Sheet-metal covers in an organ case have to be fixed to the inside of 15 mm plywood cheeks without any screw showing on their outer faces. Take the cheek's face as y = 0, with the case toward negative y, and the underside of the cover as z = 0: an M3 screw comes through the cover 13 mm from the cheek and needs a thread there. The cover may press down at that screw with the full 60 N of a leaning hand. The cheek accepts 2.9 mm wood screws driven from inside the case, up to 13 mm long. Four places in each instrument need this connection, so 2,400 a year.

A small steel angle does this: one leg against the wood, the other under the cover. It is 1.2 mm DC01, laser cut, bent once and powder coated. Both legs are 22 mm and the piece is 26 mm long.

The cover's leg has a 4.2 mm hole for a clinched M3 nut, 13 mm from the cheek. The other leg has two 3.6 mm holes, 15 mm apart and 15 mm below the cover, for the wood screws.

A 60 N load at the nut gives 60 × 13 = 780 N·mm, which tries to tip the angle off the wood. Its lower edge bears on the cheek 7 mm below the screws, so they share about 780 / 7 = 111 N, or 56 N each. Two screws side by side also stop the angle from turning while the M3 screw is tightened.

The model, in CadQuery:

```python
"""Cleat."""

import cadquery as cq

T, R = 1.2, 1.2  # thickness, inside radius
BEND = T + R
FLANGE = 15
M3_CLEAR = 3.6
M3_CLINCH = 4.2
CLEAT_LENGTH, CLEAT_LEG, CLEAT_NUT, CLEAT_PITCH = 26, 22, 13, 15
CLEAT_SEAT = (0, -CLEAT_NUT)
CLEAT_WOOD_SEATS = [(x * CLEAT_PITCH / 2, -FLANGE) for x in (-1, 1)]

cleat = (
    cq.Workplane("YZ")
    .polyline(
        [
            (0, -CLEAT_LEG),
            (0, 0),
            (-CLEAT_LEG, 0),
            (-CLEAT_LEG, -T),
            (-T, -T),
            (-T, -CLEAT_LEG),
        ]
    )
    .close()
    .extrude(CLEAT_LENGTH / 2, both=True)
)
cleat = cleat.edges(cq.selectors.NearestToPointSelector((0, -T, -T))).fillet(R)
cleat = cleat.edges("|X and >Y and >Z").fillet(BEND)

# Holes through the sheet
cleat = (
    cleat.copyWorkplane(cq.Workplane("XZ"))
    .pushPoints(CLEAT_WOOD_SEATS)
    .circle(M3_CLEAR / 2)
    .cutBlind(T)
)
cleat = (
    cleat.copyWorkplane(cq.Workplane("XY"))
    .pushPoints([CLEAT_SEAT])
    .circle(M3_CLINCH / 2)
    .cutBlind(-T)
)

result = cleat
```
